Inside the lid of a test socket, a sprung pad presses a small chip onto its contacts. Datum: lid underside, lid shut, and chip axis; mm.
- Chip: 2.9 to 3.1 square, 0.75 to 1.0 thick, in a pocket 3.12 square. Its seat is at z −2.45 when clamped. With no chip the seat stands at z −2.2 and must not be loaded.
- The pad must lie flat on a chip that is tilted up to 3° about x.
- Lid: recess 20.2 × 12.2, up to z 2.3; above it a room 16 × 12.2, up to z 7.5.
- A fixed 1.5 cross pin along x, at y 0, z 3.7, must retain the pad.
- Four springs, 3.0 outside in 0.3 wire, at 6.6 square pitch, press down from the roof. At rest they start at z 1.2. Roof spigots hang to z 5.0.
- Total force up to 9 N, for hours at 155 °C.
- 20,000 a year; other chip sizes will need their own version.

The pad has to follow both the thickness and the tilt of the chip, so it hangs loosely on the pin. Two ears have slots 1.7 mm wide, with end centres 1.1 mm apart. The pad can lift 1.1 mm and rock on the pin. Chips of 0.75 to 1.0 mm use 0.5 to 0.75 mm of that. On the thickest chip the last 0.35 mm is enough for 3° about the pin, which lifts the plate's long edge by 0.31 mm. About y it allows only 2°, because the plate's ends, 9.9 mm out, then meet the top of the recess.

The boss is 2.8 mm square, so it enters the 3.12 mm pocket with room for the swing of the lid. It reaches down 2.2 mm and just meets the empty seat without loading it. Its edges are rounded by 0.1 mm, and a flared root joins it to the plate. A 0.8 mm vent keeps the flat face from holding the chip by suction.

The plate is 1.2 mm thick, with a spine between the ears against bending. Pointed spigots centre the springs and let them drop on easily.

PEI stays stiff in the oven. Moulding needs only two slides, for the slots, and a changed insert makes another boss.

CAD program (CadQuery, mm):

```python
"""Pressure pad."""

import cadquery as cq

WIDTH, DRAFT = 23, 0.6
PLAY = 0.2
PIN_D = 1.5
PIN_FREE = 1.7
LABEL_DEPTH = 0.15
PAD_PIN_Z = 3.7
ROOF_Z = 7.5
PAD, PAD_T = (19.8, 11.8), 1.2
BOSS, BOSS_H, BOSS_FLARE, BOSS_R, VENT_D = 2.8, 2.2, 0.3, 0.1, 0.8
PAD_NOTCH, PAD_NOTCH_X = (3, 1.5), 7.35
PAD_LABEL, PAD_LABEL_X, PAD_INDEX_R = (1.5, 5.8), -7.35, 0.7
PAD_LIFT = 1.1
PAD_EAR, PAD_EAR_X, PAD_EAR_H = (1.5, 4), 7, 5.7
SPINE_W, SPINE_H = 2.8, 0.7
PAD_SPRING_PITCH = 6.6
SPIGOT_H = 0.7
PAD_SPIGOT_H = 1.2
PAD_SPRING = dict(wire=0.3, outer=3, active_coils=6, free_length=9, fitted_length=ROOF_Z - PAD_T)


def spigot_r(spring):
    return (spring["outer"] - PLAY) / 2 - spring["wire"]


notches = (
    cq.Workplane("XY")
    .rarray(2 * PAD_NOTCH_X, PAD[1] - PAD_NOTCH[1], 2, 2)
    .rect(*PAD_NOTCH)
    .extrude(PAD_T)
)
index = cq.Workplane("XY").center(PAD[0] / 2, 0).circle(PAD_INDEX_R).extrude(PAD_T)
label = cq.Workplane("XY").center(PAD_LABEL_X, 0).rect(*PAD_LABEL).extrude(LABEL_DEPTH)
pad = cq.Workplane("XY").rect(*PAD).extrude(PAD_T).cut(notches).cut(index).cut(label)

# Boss that presses the chip
boss = (
    cq.Workplane("XY")
    .workplane(invert=True)
    .rect(BOSS, BOSS)
    .extrude(BOSS_H, taper=DRAFT)
    .faces("<Z")
    .edges()
    .fillet(BOSS_R)
)
flare = (
    cq.Workplane("XY")
    .workplane(invert=True)
    .rect(BOSS + 2 * BOSS_FLARE, BOSS + 2 * BOSS_FLARE)
    .extrude(2 * BOSS_FLARE, taper=45)
)
pad = pad.union(boss).union(flare)

# Back: spine, spring spigots and slotted ears
back = cq.Workplane("XY").workplane(offset=PAD_T)
spine = back.rect(2 * PAD_EAR_X, SPINE_W).extrude(SPINE_H)
spigots = (
    back.rarray(PAD_SPRING_PITCH, PAD_SPRING_PITCH, 2, 2)
    .circle(spigot_r(PAD_SPRING))
    .extrude(PAD_SPIGOT_H)
    .faces(">Z")
    .edges()
    .chamfer(SPIGOT_H)
)
ears = (
    back.pushPoints([(-PAD_EAR_X, 0), (PAD_EAR_X, 0)])
    .rect(*PAD_EAR)
    .extrude(PAD_EAR_H - PAD_T, taper=DRAFT)
)
slot = (
    cq.Workplane("YZ")
    .center(0, PAD_PIN_Z - (PAD_LIFT + PIN_FREE - PIN_D) / 2)
    .slot2D(PAD_LIFT + PIN_FREE, PIN_FREE, 90)
    .extrude(WIDTH, both=True)
)
pad = pad.union(spine).union(spigots).union(ears).cut(slot)
pad = pad.faces("<Z").workplane(origin=(0, 0, 0)).hole(VENT_D)

result = pad
```
